Rotor vibration upsets a drone's flight controller, so the 80 g unit rides on four rubber dampers, and this piece joins it to them. From the middle, the dampers' M3 threads are at ±62 mm lengthwise and ±46 mm across, and their tops are 12 mm in diameter. The controller is 94 × 44 mm and has two M3 threads in its underside, 35 mm to each side of the middle on the long axis. Extra mass on the dampers is welcome. It sits dry under a canopy, and must lift off with the controller to reach fuses below. There is one in each aircraft, 60 a year.

Six screws in one plane need only a flat plate. I cut it by laser from 2 mm 5052 and powder coat it.

It measures 140 × 108 mm, so each damper screw stands 8 mm in from the edges and the dampers' 12 mm tops are fully covered. The corners are rounded to 6 mm.

At that size the plate weighs 140 × 108 × 2 mm³ × 2.68 g/cm³ = 81 g, as much as the controller. That doubles the mass on the rubber and lowers its natural frequency by about 30 %, which a light plastic plate would not do.

All holes are 3.4 mm. The controller is screwed on from below first; four screws from above then hold the tray, and taking them out frees both together.

The model, in build123d:

```python
"""Tray."""

from build123d import *

CUT = Mode.SUBTRACT
SIDES = (1, -1)
CORNERS = ((1, -1), (1, 1), (-1, 1), (-1, -1))
CLEAR = {3: 3.4, 4: 4.5, 5: 5.5, 6: 6.6, 8: 9}  # ISO 273 clearance holes
SHEET = 2
TRAY_L = 140
TRAY_W = 108
DAMPER_X = 62
DAMPER_Y = 46
PILOT_SCREW = 35


def discs(points, d, plane=Plane.XY):
    with BuildSketch(plane) as sketch:
        with Locations(*points):
            Circle(d / 2)
    return sketch.sketch


def drill(points, d, plane=Plane.XY, depth=None):
    """Holes square to a plane: right through, or from the plane down to a depth."""
    extrude(discs(points, d, plane), amount=-depth if depth else 1000, both=not depth, mode=CUT)


DAMPERS = [(x * DAMPER_X, y * DAMPER_Y) for x, y in CORNERS]

with BuildPart() as part:
    with BuildSketch():
        RectangleRounded(TRAY_L, TRAY_W, 6)
    extrude(amount=SHEET)
    drill(DAMPERS + [(s * PILOT_SCREW, 0) for s in SIDES], CLEAR[3])

result = part.part
```
